We need the main body of a window robot's track unit. It carries belt, wheels and gearmotor, and keeps room air out of the vacuum (2.4 kPa) in which the belt runs.

Datum: mid belt; x along, v outward, z above the glass.
- Axles at x ±45, z 16, on 4 x 40 mm pins that start at v -24.7. The idler, at +45, moves 1 mm each way with the fork that carries its pin and spans v -12.6 to 12.6; a 7 mm spring pushes the fork, at x 20.5, with 25 N.
- Belt: 16 wide, outer radius 16 round the axles.
- Wheel gear at x -45: tip radius 12.8, v -17.5 to -9.5, greased. Pinion tip radius 8.8.
- Gearmotor: 25 mm, axis x -57, z 32, face at v -22; 7 mm pilot, two M3 at ±8.5 along x. Up to 0.7 N m at the wheel.
- A lid closes the unit at v 12.6.
- Below: 2.5 mm foam on a floor at z 8, round a 124 x 32.9 mm opening, centred at x 0, v -3.45.
- Chassis bosses at x ±25, v -27, top z 21.

60,000 a year; one slide at most.

A single stiff shell keeps axles and motor in line, so I mould it in PA6-GF30. It is a pocket open toward the lid and the glass, with walls near 2 mm and a 2.5 mm back. One slide forms the gasket face and the lug holes.

The idler's end is struck at R19.7 about its axle. With the idler fully out, the belt still clears the wall by about 0.5 mm. A hump of R16 gives the motor its face, with pilot and countersunk holes.

Inside, a trough of R13.2 surrounds the gear, 0.4 mm off its tips, and a lobe surrounds the pinion. This case holds the grease away from the wet belt.

The pins stand in blind seats, a hole for the drive wheel and a slot for the idler, so no air enters there. Two pillars inside the belt's loop take the lid's screws, and one carries a nest that guides the spring.

The lower edge squeezes the foam by 39% at the lid. Draft lifts it toward the back, where 25% remains. Two lugs reach the chassis bosses.

The model, in FreeCAD:

```python
"""Track housing."""

import math
import FreeCAD as App
import Part
from FreeCAD import Vector

WALL = 2.0
DRAFT = 0.6  # degrees
CORNER_R, ROOT_R = WALL / 2, WALL / 4  # inside corners between walls, and at the roots of ribs and bosses
BOSS_D, PILOT_D, CLEAR_D = 6.0, 2.3, 3.2  # for 2.9 thread-forming screws
SIDES = (1, -1)  # the two signs of a mirrored pair, along x or z
FLOOR_Z1 = 8.0
WHEEL_X = 45.0
AXLE_Z = 16.0
DRUM_W = 16.6
FLANGE_T = 1.2
WHEEL_V = DRUM_W / 2 + FLANGE_T  # the flanges' outer faces
GEAR_W = 8.0
PINION_W = 6.0
MOTOR_X, MOTOR_Z = -WHEEL_X - 12, AXLE_Z + 16  # 20 between centres
GEARMOTOR_SCREWS = [(8.5, 0), (-8.5, 0)]
GEARMOTOR_PILOT_D = 7.0
GEARMOTOR_SHAFT_L = 12.0
GEARMOTOR_FLAT_L = 8.0
PIN_D = 4.0
PIN_V = -24.7
BUSH_D = 7.0
BUSH_PROUD = 0.3
END_PLAY = 0.2
THRUST_V = WHEEL_V + BUSH_PROUD + END_PLAY
BACK_V, ROOM_V0, ROOM_V1 = -22.0, -19.5, 12.6
PINION_V = BACK_V + GEARMOTOR_SHAFT_L - GEARMOTOR_FLAT_L
CASE_V0, COVER_V, CASE_V1 = PINION_V - 0.3, PINION_V + PINION_W + 0.3, -WHEEL_V - 0.3  # the gear case's floor, its cover's seat and its rim
CASE_R, CASE_WALL, LOBE_R, COVER_R = 13.2, 1.3, 12.2, 13.5  # inside, round the gear and round the pinion
GASKET_T, GASKET_SQUEEZE = 2.5, 0.39  # under the lid; the housing's draft leaves 25% at its back
HOUSING_R, HUMP_R, HOUSING_Z = 19.7, 16.0, FLOOR_Z1 + GASKET_T * (1 - GASKET_SQUEEZE)
LID_SCREWS = [(0.0, AXLE_Z), (-20.0, AXLE_Z)]  # x, z
TAKE_UP = 1.0
SPRING_SEAT_X = 4.5
NEST_L = 14.0
BELT_SPRING = dict(wire=0.9, outer=7.0, active_coils=7, free_length=23.0)  # 25 N, half of it in each run of the belt
LUG_IN = (25.0, -27.0)
LUG_Z = 21.0
LUG_T = 2.5
LUG_W = 8.0


def narrowing(v0, v1, draft):
    """How far the draft moves a face inward from v0 to v1."""
    return abs(v1 - v0) * math.tan(math.radians(draft))


def round_root(part, feature, v, radius=ROOT_R):
    """Rounds the inside corner where a feature meets the face at v along the axles."""
    outline = Part.makeCompound([e for e in feature.Edges if abs(e.CenterOfMass.y - v) < 0.01])
    roots = []
    for e in part.Edges:
        if abs(e.CenterOfMass.y - v) < 0.01:
            middle = Part.Vertex(e.valueAt((e.FirstParameter + e.LastParameter) / 2))
            if outline.distToShape(middle)[0] < 0.001:
                roots.append(e)
    return part.makeFillet(radius, roots)


def shifted(points, by):
    return [(x + by[0], y + by[1]) for x, y in points]


def pocket_outline(v, r, hump_r, floor):
    """The track housing's outline at v: round the idler, with a hump round the motor."""
    x, top = WHEEL_X + r, AXLE_Z + r
    hump_x = MOTOR_X + math.sqrt(hump_r ** 2 - (top - MOTOR_Z) ** 2)  # where the hump meets the top
    hump_z = MOTOR_Z - math.sqrt(hump_r ** 2 - (x + MOTOR_X) ** 2)  # and the end
    c = math.sqrt(0.5)
    right = Vector(x, v, AXLE_Z)
    top_right = Vector(WHEEL_X, v, top)
    hump_top = Vector(hump_x, v, top)
    hump_end = Vector(-x, v, hump_z)
    low_left = Vector(-x, v, floor)
    low_right = Vector(x, v, floor)
    return Part.Wire([
        Part.Arc(right, Vector(WHEEL_X + c * r, v, AXLE_Z + c * r), top_right).toShape(),
        Part.LineSegment(top_right, hump_top).toShape(),
        Part.Arc(hump_top, Vector(MOTOR_X - c * hump_r, v, MOTOR_Z + c * hump_r), hump_end).toShape(),
        Part.LineSegment(hump_end, low_left).toShape(),
        Part.LineSegment(low_left, low_right).toShape(),
        Part.LineSegment(low_right, right).toShape(),
    ])


def pocket(inset, v0, v1, draft=DRAFT, floor=HOUSING_Z):
    """The track housing's outline, less inset, from v0 to v1."""
    r, hump_r = HOUSING_R - inset, HUMP_R - inset
    n = narrowing(v0, v1, draft)
    return Part.makeLoft([pocket_outline(v0, r, hump_r, floor), pocket_outline(v1, r - n, hump_r - n, floor + n)], True, True)


def slot(x, z, v, r, travel):
    """A slot's outline at v, round (x, z)."""
    a, b = Vector(x - travel, v, z + r), Vector(x + travel, v, z + r)
    c, d = Vector(x + travel, v, z - r), Vector(x - travel, v, z - r)
    return Part.Wire([
        Part.LineSegment(a, b).toShape(),
        Part.Arc(b, Vector(x + travel + r, v, z), c).toShape(),
        Part.LineSegment(c, d).toShape(),
        Part.Arc(d, Vector(x - travel - r, v, z), a).toShape(),
    ])


def stubs(points, d, v0, v1, draft=DRAFT, travel=0.0):
    """Round bosses or holes along the axles, at (x, z), drawn out along x by travel each way."""
    way = math.copysign(1, v1 - v0)
    length = abs(v1 - v0)
    r0, r1 = d / 2, d / 2 - narrowing(v0, v1, draft)
    solids = []
    for x, z in points:
        if travel:
            solid = Part.makeLoft([slot(x, z, v0, r0, travel), slot(x, z, v1, r1, travel)], True, True)
        else:
            solid = Part.makeCone(r0, r1, length) if draft else Part.makeCylinder(r0, length)
            solid.rotate(Vector(0, 0, 0), Vector(1, 0, 0), -90 * way)
            solid.translate(Vector(x, v0, z))
        solids.append(solid)
    return Part.makeCompound(solids)


def bores(points, d, v0, v1, draft=0.0, travel=0.0):
    return stubs(points, d, v0, v1, draft, travel)


def fins(points, length, height, v0, v1):
    """Ribs along the axles, at (x, z)."""
    solids = []
    for x, z in points:
        outlines = []
        for v, n in ((v0, 0), (v1, narrowing(v0, v1, DRAFT))):
            a, b = length / 2 - n, height / 2 - n
            corners = [(x - a, z - b), (x + a, z - b), (x + a, z + b), (x - a, z + b), (x - a, z - b)]
            outlines.append(Part.makePolygon([Vector(px, v, pz) for px, pz in corners]))
        solids.append(Part.makeLoft(outlines, True, True))
    return Part.makeCompound(solids)


def pin_seat(axle, mouth, floor, travel=0.0):
    """A blind seat with a lead-in, which lets no air through."""
    seat = bores([axle], PIN_D + 0.06, mouth, floor, 0, travel)
    return seat.fuse(bores([axle], PIN_D + 0.6, mouth, mouth + math.copysign(0.4, floor - mouth), 45, travel))


def lugs(root, hole):
    """Two screw lugs that reach from the wall at root to their holes."""
    x, v = hole
    end = v + math.copysign(LUG_W / 2, v - root)
    tabs = fins([(side * x, LUG_Z + LUG_T / 2) for side in SIDES], LUG_W + 0.2, LUG_T + 0.1, root, end)
    tabs = tabs.makeChamfer(2.2, [e for e in tabs.Edges if abs(e.CenterOfMass.y - end) < 0.01 and e.BoundBox.ZLength > 2])
    for side in SIDES:
        tabs = tabs.cut(Part.makeCylinder(CLEAR_D / 2, LUG_T + 2, Vector(side * x, v, LUG_Z - 1)))
    return tabs


DRIVE_AXLE, IDLER_AXLE = (-WHEEL_X, AXLE_Z), (WHEEL_X, AXLE_Z)
MOTOR_AXIS = (MOTOR_X, MOTOR_Z)
SPRING_HALF = BELT_SPRING["outer"] / 2 + 0.3  # half the width of its nest

motor_screws, gear_thrust = shifted(GEARMOTOR_SCREWS, MOTOR_AXIS), -THRUST_V - GEAR_W

pillars = stubs(LID_SCREWS, BOSS_D + 1.2, ROOM_V0, ROOM_V1).multiFuse([
    fins([(SPRING_SEAT_X - 1, AXLE_Z)], 2.4, 2 * (SPRING_HALF + 0.8) + WALL, ROOM_V0, SPRING_HALF + 1),
    fins([(SPRING_SEAT_X + NEST_L / 2 - 0.75, AXLE_Z + side * (SPRING_HALF + 0.8)) for side in SIDES], NEST_L + 1.5, WALL, ROOM_V0, SPRING_HALF),
    fins([(SPRING_SEAT_X + NEST_L / 2 - 0.75, AXLE_Z)], NEST_L + 1.5, 1.6, ROOM_V0, -SPRING_HALF),
]).removeSplitter()

housing = pocket(0, ROOM_V1, BACK_V)
housing = housing.cut(pocket(WALL, ROOM_V1, ROOM_V0, floor=0))
housing = housing.makeFillet(CORNER_R, [e for e in housing.Edges if abs(e.CenterOfMass.y - ROOM_V0) < 0.01 and e.CenterOfMass.z > HOUSING_Z + 1])

# Greased gear case, which the gear cover and the drive wheel's flange close against the wet belt
housing = housing.fuse(stubs([DRIVE_AXLE], 2 * (CASE_R + CASE_WALL) + 0.2, ROOM_V0, CASE_V1, 1)).removeSplitter()
housing = housing.fuse(stubs([MOTOR_AXIS], 2 * (HUMP_R - WALL) + 0.4, ROOM_V0, COVER_V)).removeSplitter()
case = bores([DRIVE_AXLE], 2 * CASE_R + 0.1, CASE_V1, CASE_V0, 0.9)
housing = housing.cut(case).removeSplitter()
housing = round_root(housing, case, CASE_V0, CASE_WALL / 2)
housing = housing.cut(bores([MOTOR_AXIS], 2 * COVER_R + 0.3, CASE_V1, COVER_V, 0))
housing = housing.cut(bores([MOTOR_AXIS], 2 * LOBE_R, COVER_V, CASE_V0, DRAFT)).removeSplitter()

# The drive wheel's pin stands in a hole, the idler's slides in a slot
housing = housing.fuse(stubs([DRIVE_AXLE], BUSH_D, CASE_V0, gear_thrust, 0)).removeSplitter()
housing = housing.fuse(stubs([DRIVE_AXLE], PIN_D + 4, BACK_V, PIN_V - 1.6)).removeSplitter()
housing = housing.cut(pin_seat(DRIVE_AXLE, gear_thrust, PIN_V))
housing = housing.fuse(stubs([IDLER_AXLE], PIN_D + 4, BACK_V, PIN_V - 1.6, travel=TAKE_UP)).removeSplitter()
rest = stubs([IDLER_AXLE], PIN_D + 4, ROOM_V0, -ROOM_V1 - END_PLAY, travel=TAKE_UP)
housing = housing.fuse(rest).removeSplitter()
housing = round_root(housing, rest, ROOM_V0)
housing = housing.cut(bores([IDLER_AXLE], PIN_D + 0.9, -ROOM_V1 - END_PLAY, ROOM_V0 - 1, 1, TAKE_UP))
housing = housing.cut(pin_seat(IDLER_AXLE, ROOM_V0 - 1, PIN_V, TAKE_UP))

# The gearmotor's face: pilot and two countersunk M3 at 17
housing = housing.cut(bores([MOTOR_AXIS], GEARMOTOR_PILOT_D + 0.1, CASE_V0, BACK_V))
housing = housing.cut(bores(motor_screws, CLEAR_D, CASE_V0, BACK_V))
housing = housing.cut(bores(motor_screws, 6.92, CASE_V0, CASE_V0 - 1.9, 45))

# Pillars inside the belt's loop take the lid's screws; the front one carries the belt spring's nest
housing = housing.fuse(pillars).removeSplitter()
housing = round_root(housing, pillars, ROOM_V0, 0.4)
housing = housing.cut(bores(LID_SCREWS, PILOT_D, ROOM_V1, ROOM_V1 - 9, DRAFT))
housing = housing.cut(bores(LID_SCREWS, 4, BACK_V, ROOM_V1 - 10.5, DRAFT))
housing = housing.fuse(lugs(BACK_V, LUG_IN)).removeSplitter()

result = housing
Part.show(result)
```
